Small rollers under a pull-along toy keep it from rocking on its two main wheels. Each turns on a fixed 2 mm steel pin whose axis is 5 mm above the floor, in a pocket 10.5 mm wide that clears 5.6 mm of radius round the pin. A child who leans on the toy puts up to 11 N on one roller; it runs dry, on hard floors and carpet, at hand speed. The yearly need is 60,000.

Dry running on steel at low cost points to moulded acetal, which needs no bush or grease. The pin's height sets the diameter at 10 mm.

The hub is 10 mm long, which leaves 0.25 mm at each side of the pocket. Its bore is 2.2 mm at the middle and opens slightly towards both ends for draft. Pressure on the pin is 11 / (2 × 10) = 0.55 MPa, low for acetal.

A solid roller would have nearly 4 mm of plastic between bore and tread, and would sink out of round. So hub and tread are walls of about 1.3 mm, joined by a 1.2 mm web, 0.6 mm to each side of the middle. A 2.4 mm web would be 1.1 mm thicker than the walls, and the tread would still sink in a ring round its middle, just where it is crowned. The tread is 0.2 mm shorter than the hub at each end, so only the small hub rubs on the pocket. The tread is crowned by 0.1 mm, and the mould parts at that crown, which gives both halves their draft.

The model, in FreeCAD:

```python
"""Roller. A crowned tread, joined to its hub by a web. The pin's axis is z, and the origin is at the roller's middle, 5 mm above the floor."""

import FreeCAD as App
import Part
from FreeCAD import Vector

ROLLER_D = 10
ROLLER_W = 10
PIN_D = 2

r, half, bore = ROLLER_D / 2, ROLLER_W / 2, PIN_D / 2 + 0.1
upper = [(r, 0), (r - 0.1, half - 0.6), (r - 0.5, half - 0.2), (r - 1.3, half - 0.2), (r - 1.4, 0.6), (bore + 1.3, 0.6),
         (bore + 1.2, half), (bore + 0.06, half), (bore, 0)]
lower = [(x, -z) for x, z in reversed(upper[1:-1])]
profile = Part.makePolygon([Vector(x, 0, z) for x, z in upper + lower + upper[:1]])
roller = Part.Face(profile).revolve(Vector(0, 0, 0), Vector(0, 0, 1), 360)

result = roller
Part.show(result)
```
